This is the outlet tip of a 50 ml burette, which releases the titrant into a flask. Distances run down from the end face of the elbow above it.
- Elbow: 8 mm across, facing down.
- Supply: an FEP tube, 4 mm outside and 2.5 mm inside, stands 3.8 mm out of the elbow. The joint must be permanent and tight.
- Cap: bore 2.9 mm at the mouth, narrowing by 6 %, 13.8 mm deep, with a rim 12.8 mm across. It must wedge on the tip, and comes off with 18 N.
- Flow: 1.7 ml/s, for which the tip may take 0.3 bar. With the cap on, a stalled pump gives 5 bar.
- The flask's mouth is 84 mm below the datum.
- Liquids: water, ethanol, dilute hydrochloric acid, dilute sodium hydroxide, at 4 to 40 °C. Cleaned in steam at 121 °C.
- Quantity: 2,000 a year.

I mould the tip in FEP, the tube's own material, so the two can be fused in a hot die. That leaves no push fit to loosen in the steam. The tube's socket is 3.9 mm across and 3.8 mm deep, inside a collar 9 mm across that covers the elbow's end.

The passage starts at the tube's own 2.5 mm, so there is no step to hold a bubble, and narrows to 0.8 mm at the outlet. There 1.7 ml/s runs at 1.7 / 0.5 = 3.4 m/s, which takes 0.5 x 1,000 x 3.4² = 5,800 Pa, or 0.06 bar, plus a little friction.

Outside, the last 10 mm form a 6 % cone ending at 2.4 mm. The cap wedges on 8 mm of it. Its pull of 18 N meets the thinnest loaded section at the cap's mouth: 18 / 5.4 = 3.3 MPa. The wall at the outlet is 0.8 mm.

The part in build123d (millimetres):

```python
"""Tip, drawn upside down: z = 0 is the elbow's end face, and z runs down to the outlet."""

from build123d import *

TIGHT = 0.1
TUBE_D = 4
TUBE_WALL = 0.75
TIP_R, TIP_RING, TIP_WAIST, TIP_L, TIP_SOCKET, TIP_CONE = 4.5, 5, 14, 24, 3.8, (2.2, 1.2)


def outline(points, plane=Plane.XY):
    """A polygon; a third number rounds that corner."""
    with BuildSketch(plane) as sketch:
        Polygon(*[p[:2] for p in points], align=None)
        for x, y, radius in (p for p in points if len(p) == 3):
            fillet(sketch.vertices().sort_by_distance((x, y, 0))[0], radius)
    return sketch.sketch


def revolved(profile):
    """A profile of (radius, height) turned about z."""
    with BuildPart() as body:
        revolve(outline(profile, Plane.XZ), Axis.Z)
    return body.part


root, end = TIP_CONE
with BuildPart() as tip:
    add(revolved([((TUBE_D - TIGHT) / 2, 0), (TIP_R, 0), (TIP_R - 0.1, TIP_RING, 0.5), (root, TIP_RING), (end + 0.3, TIP_WAIST), (end, TIP_L), (end - 0.8, TIP_L),
                  (end - 0.55, TIP_WAIST), (TUBE_D / 2 - TUBE_WALL, TIP_SOCKET), ((TUBE_D - TIGHT) / 2, TIP_SOCKET)]))

result = tip.part
```
